To change a motor to high speed, oil lifts one side of its swash plate through this piston.

The honed bore is 31 mm across, 33 mm deep, in iron. Take its mouth as datum, level with the floor on which the plate rests. The plate's hardened flat underside lies on the mouth at rest; when lifted, it stands 9.6 mm higher on the bore's axis and leans 6.5°. A spring, 12 mm across and 18 mm long at rest, stands on the bore's floor and must keep the piston touching the plate. Oil enters at the bottom of the bore and needs room to get under the piston at rest.

Pressure reaches 34 MPa, which makes 25.7 kN. Leakage past the piston should stay small. One per motor, 1,500 motors a year.

A flat top would bear on its edge once the plate leans, so the top is a crown of 60 mm radius. The contact then moves only 60 × sin 6.5° = 6.8 mm from the middle. At 25.7 kN it sees a contact pressure of about 2,600 MPa, which calls for bearing steel 100Cr6, hardened through and ground.

The body is 30.96 mm, which leaves 0.04 mm of play, and 30 mm long. That keeps 3 mm of room for oil underneath at rest. Fully lifted, about 21 mm stays in the bore to take the 2.9 kN side force from the leaning plate.

A 13 mm pocket, 15 mm deep, holds the spring upright and leaves 15 mm of solid steel under the crown.

The part in CadQuery (millimetres):

```python
"""Tilt piston."""

import cadquery as cq

FLOOR_Z = 215
PISTON_PLAY = 0.04
TILT_D = 31
TILT_Z = 182
SPRINGS = {"tilt": (1.2, 12, 6, 32, 18)}

TILT_H, TILT_CROWN, TILT_POCKET = FLOOR_Z - TILT_Z, 60, 13

crown = cq.Workplane("XY", origin=(0, 0, -TILT_CROWN)).sphere(TILT_CROWN)
pocket = (
    cq.Workplane("XY", origin=(0, 0, SPRINGS["tilt"][4] - TILT_H))
    .circle(TILT_POCKET / 2)
    .extrude(-TILT_H)
)

result = (
    cq.Workplane("XY", origin=(0, 0, 3 - TILT_H))
    .circle((TILT_D - PISTON_PLAY) / 2)
    .extrude(TILT_H - 3)
    .faces("<Z")
    .edges()
    .chamfer(0.5)
    .intersect(crown)
    .cut(pocket)
)
```
